Shutting a manual ultra-high-vacuum valve means pressing a 40 x 3.55 mm O-ring squarely onto a flat seat, 37 to 52 mm across, with a gate that twelve 7 mm balls push from behind. From the centre of the gate's inner face, with y toward the stem, the seat is 7.1 mm ahead in travel and 5.6 mm locked; the balls lock at (±9, -15), (±17, -10), (±13, -1), (±21, 1), (±16, 9) and (±8, 14), centres 3.1 mm behind the face, and start 5.5 mm further along y, 1.5 mm behind; a 7.8 mm peg at y -13.5 enters 4 mm; and behind, past an 8 mm guide bore, an M4 spring nut clamps a washer at 8.5 mm and ends at 15.3 mm. The balls bear 780 N for 50,000 cycles, ungreased, baked at 150 °C open and 120 °C shut; 400 yearly.

Locked, the gate must squeeze its ring but keep its own metal off the seat. A disc 5.4 mm thick leaves 0.2 mm, and a groove 2.55 mm deep squeezes the ring (3.55 - 2.75) / 3.55 = 22.5%. In travel the ring clears the seat by a nominal 0.7 mm.

- **Groove:** a dovetail with a 3.06 mm mouth holds the 3.55 mm cord. The cutter enters from the rim at full depth, so there is no step under the ring, and its path vents trapped gas.
- **Ball tracks:** 30° ramps lift the gate 1.6 mm onto flats, where the seal cannot drive the balls back. Each flat runs 1 mm past the locked position. The 4 mm track radius fits closely round the 3.5 mm ball and spreads the contact.
- **Post:** 7.9 mm in its guide bore, then M4 for the spring nut.

Disc and post are turned in 17-4PH and the tracks milled. Ageing to 34 HRC resists dents from the balls.

CAD program (build123d, mm):

```python
"""Gate."""

import math
from build123d import *

SEAT_PROUD = 0.4
EDGE = 0.4
CASE_T = 30
WALL = 2.5
GATE_D, SEAL_ID, SEAL_CORD = 52, 40, 3.55
GROOVE_DEPTH, GROOVE_ROOT, GROOVE_ANGLE, GROOVE_VENT = 2.55, 6, 60, 1.5
SEAT_CLEAR = 0.2  # plates and balls lock as a rigid stack, which must never wedge between the seats
LOCK = 5.5
LIFT = 1.6
RAMP_ANGLE, CREST_R, TRACK_D, RESERVE = 30, 2.5, 8, 1  # shut, the balls have the reserve of flat on either side
BALL_D, BALL_ROW = 7, [(9, -15), (17, -10), (13, -1), (21, 1), (16, 9), (8, 14)]
CARRIAGE_T = 10
PEG_HOLE = 8
PEG_HOLE_DEPTH = 4.2
PEG_Y = -13.5
POST_D, POST_L, POST_THREAD, POST_THREAD_L = 8, 8.5, 4, 6
RELIEF_D, RELIEF_L = {4: 3, 6: 4.7}, 1.5  # behind the M4 and M6 threads
PLAY = 0.1
INSIDE = CASE_T - 2 * WALL
SEAT_GAP = INSIDE - 2 * SEAT_PROUD
DISC_T = (SEAT_GAP - SEAT_CLEAR - CARRIAGE_T) / 2 - LIFT  # locked, the gate's metal stays off the seat and the seal is squeezed 22.5%
SEAL_R = (SEAL_ID + SEAL_CORD) / 2
GROOVE_MOUTH = GROOVE_ROOT - 2 * GROOVE_DEPTH / math.tan(math.radians(GROOVE_ANGLE))
BALL_SUNK, RAMP, TRACK_OFFSET = (CARRIAGE_T - BALL_D) / 2, math.radians(RAMP_ANGLE), (TRACK_D - BALL_D) / 2
REST_Y, REST_Z = LOCK + TRACK_OFFSET * math.sin(RAMP), -BALL_SUNK - TRACK_OFFSET * math.cos(RAMP)
FLAT_Z, TRACK_BEND = -BALL_SUNK - LIFT - TRACK_OFFSET, CREST_R + TRACK_D / 2
CREST_Y = REST_Y - (REST_Z - FLAT_Z) / math.tan(RAMP)
BALLS = [(side * x, y) for side in (1, -1) for x, y in BALL_ROW]
DOVETAIL = [(-GROOVE_MOUTH / 2, 0), (-GROOVE_ROOT / 2, -GROOVE_DEPTH), (GROOVE_ROOT / 2, -GROOVE_DEPTH), (GROOVE_MOUTH / 2, 0)]
UP, DOWN = (Align.CENTER, Align.CENTER, Align.MIN), (Align.CENTER, Align.CENTER, Align.MAX)


def turned(*steps, bore=0, z=0):
    """A solid of (diameter, length) steps that rise from z."""
    with BuildPart(mode=Mode.PRIVATE) as part:
        with BuildSketch(Plane.XZ):
            for diameter, length in steps:
                with Locations((bore / 2, z)):
                    Rectangle((diameter - bore) / 2, length, align=Align.MIN)
                z += length
        revolve(axis=Axis.Z)
    return part.part


def stud(size, length):
    """The steps of a male thread and its relief."""
    return (size, length - RELIEF_L), (RELIEF_D[size], RELIEF_L)


def rims(part, *diameters):
    return [e for e in part.edges().filter_by(GeomType.CIRCLE) if any(abs(2 * e.radius - d) < 1e-3 for d in diameters)]


def ball_track():
    """The groove in a plate's inner face: a flat where the ball locks, a round crest, and a ramp down to where it rests."""
    with BuildPart(mode=Mode.PRIVATE) as track:
        with BuildLine(Plane.YZ):
            FilletPolyline((-RESERVE, FLAT_Z), (CREST_Y, FLAT_Z), (REST_Y, REST_Z), radius=TRACK_BEND)
        with BuildSketch(Plane((0, -RESERVE, FLAT_Z), x_dir=(1, 0, 0), z_dir=(0, 1, 0))):
            Circle(TRACK_D / 2)
        sweep()
        with Locations(Location((0, -RESERVE, FLAT_Z), (180, 90, 0)), Location((0, REST_Y, REST_Z), (RAMP_ANGLE, 90, 0))):
            Sphere(TRACK_D / 2, arc_size3=180, align=None)
    return track.part


track = ball_track()
with BuildPart() as gate:
    add(turned(*stud(POST_THREAD, POST_THREAD_L), (POST_D - PLAY, POST_L), (GATE_D, DISC_T), z=-POST_L - POST_THREAD_L))
    chamfer(rims(gate, GATE_D), EDGE)
    with BuildSketch(Plane.XZ), Locations((SEAL_R, DISC_T)):
        Polygon(*DOVETAIL, align=None)
    revolve(axis=Axis.Z, mode=Mode.SUBTRACT)
    # The cutter's way in from the rim vents both sides of the groove and leaves no step under the seal
    with BuildSketch(Plane.XZ.offset(GROOVE_VENT - SEAL_R)), Locations((0, DISC_T)):
        Polygon(*DOVETAIL, align=None)
    extrude(amount=-GATE_D / 2, mode=Mode.SUBTRACT)
    with Locations((0, SEAL_R - GROOVE_VENT, DISC_T)):
        Cone(GROOVE_ROOT / 2, GROOVE_MOUTH / 2, GROOVE_DEPTH, align=DOWN, mode=Mode.SUBTRACT)
    with Locations((0, PEG_Y)):
        Cylinder(PEG_HOLE / 2, PEG_HOLE_DEPTH, align=UP, mode=Mode.SUBTRACT)
    with Locations(*BALLS):
        add(track, mode=Mode.SUBTRACT)

result = gate.part
```
